Two leaning walls of a table cabinet stop short of each other at every corner, and this piece closes the gap. Four go on a table: 20,000 a year.

Measure inward from the two outer edges of the table's plan, and down from the walls' top. The walls are 18 thick and 144 high. Their outer faces lie 8 in at the top and lean 12° inward as they go down. Each wall stops 72 from the corner.

In each wall's lower edge is a pilot for a 3.5 x 19 pan-head screw, driven from below, at (142, 46) and (46, 142).

A corner cap lies on top and reaches 160 from the corner along both edges. The walls carry the load from above; this piece takes only knocks from hips and knees. It is seen from all sides, indoors.

The cover has to wrap two faces that lean both ways, which is a moulding's job. It is black ABS with a 2.5 mm shell.

It sits outside the walls and reaches 160 from the corner at the top, level with the cap. That overlaps each wall by 88 mm, so the sawn ends need no accurate fit. The outer corner has a 35 mm radius, kind to a hip.

The walls' 12° lean gives the shell all the draft it needs. It leans inward as it goes down and is open at the top, under the cap.

At the bottom a 2.5 mm ledge turns in under both walls. It sets the cover's height and takes the two screws in 4 mm holes, where nobody sees them. The middle is left open, since the ledge only needs to be as wide as the walls are thick.

The model, in CadQuery:

```python
"""Corner cover.

The origin lies on the floor, under the corner of the table's plan. x and y point outward, so places inward are negative; z points up, and the walls' top is at 784.
"""

import math
import cadquery as cq

SHELL = 2.5
HEIGHT = 815
RAIL_H = 40
RAIL_LIP = 9
CAP = 160
BED_Z = HEIGHT - RAIL_H
WALL_T = 18
WALL_INSET = 8
WALL_Z = 640
LEAN = 12
COVER_R, COVER_SCREW = 35, (142, 46)  # the screw along and into the wall's lower edge
SLOPE, WALL_TOP = math.tan(math.radians(LEAN)), BED_Z + RAIL_LIP
CLEAR_35 = 4


def wall_inset(z, depth=0):
    """The inset, at height z, of the plane that lies so deep under a wall's outer face."""
    return WALL_INSET + depth / math.cos(math.radians(LEAN)) + (WALL_TOP - z) * SLOPE


COVER_HOLES = [(-a, -b) for a, b in (COVER_SCREW, COVER_SCREW[::-1])]


def cover_prism(depth, radius, low, reach=2 * CAP):
    """A rounded corner that leans with both walls, from the walls' top down to low; depth is taken under their face."""
    drop = WALL_TOP - low
    corner = -wall_inset(WALL_TOP, depth)
    plan = (
        cq.Workplane("XY", origin=(0, 0, WALL_TOP))
        .moveTo(corner - reach, corner - reach)
        .lineTo(corner, corner - reach)
        .lineTo(corner, corner - radius)
        .tangentArcPoint((corner - radius, corner), relative=False)
        .lineTo(corner - reach, corner)
        .close()
    )
    lean = cq.Vector(-SLOPE * drop, -SLOPE * drop, -drop)
    return cq.Workplane(obj=cq.Solid.extrudeLinear(plan.val(), [], lean))


cover = (
    cover_prism(-SHELL, COVER_R, WALL_Z - SHELL, CAP - wall_inset(WALL_TOP, -SHELL))
    .cut(cover_prism(0, COVER_R - SHELL, WALL_Z))
    .cut(cover_prism(WALL_T, COVER_R - WALL_T, WALL_Z - 2 * SHELL))  # leaves a ledge under the walls
)
screw_holes = (
    cq.Workplane("XY", origin=(0, 0, WALL_Z))
    .pushPoints(COVER_HOLES)
    .circle(CLEAR_35 / 2)
    .extrude(-SHELL)
)

result = cover.cut(screw_holes)
```
